A tilting head hangs between two sheet-steel uprights, and this part carries the bronze bush of one pivot in its upright; 600 are needed a year. Measured outward from the upright's inner face, the sheet is 3.42 mm thick, with a 38.3 mm hole and three 5.5 mm holes on a 54 mm circle, one straight above the pivot. The bush is 30.04 mm outside and fills the length from -4 to 10 mm; its 34 mm collar lies against the inner end. A friction washer, 60 mm outside and 25.5 mm inside, rubs at 10.4 mm under 110 N. The pivot bears up to 1.6 kN across its axis, in a dusty welding shop.

The sheet alone gives a 14 mm bush only 3.4 mm of support, so the part is a flanged sleeve. A 38 mm spigot fills the sheet's hole and reaches 4 mm inside it; 1,600 / (38 x 3.42) = 12 MPa on the hole's edge is low. The spigot leaves a 4 mm wall around the 30 mm bore, into which the bush is pressed.

The flange is 72 mm across and 7 mm thick, so the washer's rim doesn't overhang it. Three M5 threads go through it. Screws come from inside the upright: a 10 mm screw enters 6.6 mm deep and stays below the rubbing face.

All shapes are round, so it is turned from free-cutting steel and blackened. Spigot and bore are cut in one chucking, which keeps the bush in line with the upright's hole.

The part in build123d (millimetres):

```python
"""Pivot housing."""

import math
from collections import namedtuple
from build123d import *

Z = (0, 0, 1)
PITCH = {3: 0.5, 4: 0.7, 5: 0.8, 6: 1, 8: 1.25}  # ISO metric coarse
LEAD_IN = 0.5
Bore = namedtuple("Bore", "at way d depth kind through sink", defaults=("drill", True, 0))
Turned = namedtuple("Turned", "start outside bore", defaults=((),))


def polar(radius, angle):
    return radius * math.cos(math.radians(angle)), radius * math.sin(math.radians(angle))


def circle_of(radius, count, first=0):
    return [polar(radius, first + 360 * k / count) for k in range(count)]


PLATE = 3.42  # 10 gauge: the upright's sheet
BUSH_D = 30
PIVOT_SPIGOT = 38
PIVOT_RING = 72
PIVOT_NECK = -4
PIVOT_FACE = PLATE + 7
PIVOT_SCREWS = circle_of(27, 3, 90)
PIVOT_HOUSING = Turned(PIVOT_NECK, [(PIVOT_SPIGOT, PLATE), (PIVOT_RING, PIVOT_FACE)], [(BUSH_D, PIVOT_FACE)])
PIVOT_HOLES = [Bore((x, y, PLATE), Z, 5, PIVOT_FACE - PLATE, "tap") for x, y in PIVOT_SCREWS]
BASE = (Align.CENTER, Align.CENTER, Align.MIN)


def facing(at, way, x=None):
    """A place at this point whose z points this way."""
    return Plane(origin=at, z_dir=way, x_dir=x).location


def rod(at, way, d, length, mode=Mode.ADD):
    with Locations(facing(at, way)):
        Cylinder(d / 2, length, align=BASE, mode=mode)


def outline(points, plane=Plane.XY):
    """A sketch through these corners; a third number rounds the corner."""
    with BuildSketch(plane) as sketch:
        with BuildLine():
            Polyline(*[p[:2] for p in points], close=True)
        make_face()
        for x, y, radius in (p for p in points if len(p) == 3):
            fillet(sketch.vertices().sort_by_distance((x, y, 0))[0], radius)
    return sketch.sketch


def blind_depth(bore):
    """How far the drill's full diameter goes in a blind hole."""
    return bore.depth + (3 * PITCH[bore.d] if bore.kind == "tap" else 0.6 if bore.kind == "ream" else 0)


def drill_size(bore):
    if bore.kind == "tap":
        return round(bore.d - PITCH[bore.d] + 0.01, 1)
    if bore.kind == "bore" or bore.kind == "ream" and bore.d > 13:
        return round(bore.d) - 0.5
    return round(bore.d - 0.2, 1) if bore.kind == "ream" else bore.d


def drill(bores):
    for bore in bores:
        rod(bore.at, bore.way, bore.d, bore.depth, Mode.SUBTRACT)
        if not bore.through and bore.kind in ("tap", "ream"):
            rod(bore.at, bore.way, drill_size(bore), blind_depth(bore), Mode.SUBTRACT)
        if bore.sink:
            with Locations(facing(bore.at, bore.way)):
                Cone(bore.sink / 2, bore.d / 2, (bore.sink - bore.d) / 2, align=BASE, mode=Mode.SUBTRACT)


def half_section(shape, lead_in=LEAD_IN):
    """The (r, z) corners of a turned shape, up the outside and down the bore, with its outer corners chamfered."""
    def side(steps):
        starts = [shape.start] + [z for _, z in steps]
        return [(d / 2, z) for (d, end), start in zip(steps, starts) for z in (start, end)]

    corners, points = side(shape.outside) + side(shape.bore or [(0, shape.outside[-1][1])])[::-1], []
    for a, b, c in zip(corners[-1:] + corners[:-1], corners, corners[1:] + corners[:1]):
        before, after = math.dist(a, b), math.dist(b, c)
        size = min(lead_in, *[length if length < 0.45 else length / 2 for length in (before, after)])
        if b[0] > 0 and (b[0] - a[0]) * (c[1] - b[1]) > (b[1] - a[1]) * (c[0] - b[0]):
            points += [tuple(q + (p - q) * size / length for p, q in zip(other, b)) for other, length in ((a, before), (c, after))]
        else:
            points.append(b)
    return [p for p, q in zip(points, points[1:] + points[:1]) if math.dist(p, q) > 1e-6]


def turn(shape, lead_in=LEAD_IN, mode=Mode.ADD):
    revolve(outline(half_section(shape, lead_in), Plane.XZ), Axis.Z, mode=mode)


shape = PIVOT_HOUSING
holes = PIVOT_HOLES
lead_in = LEAD_IN

with BuildPart() as piece:
    turn(shape, lead_in)
    drill(holes)

result = piece.part
```
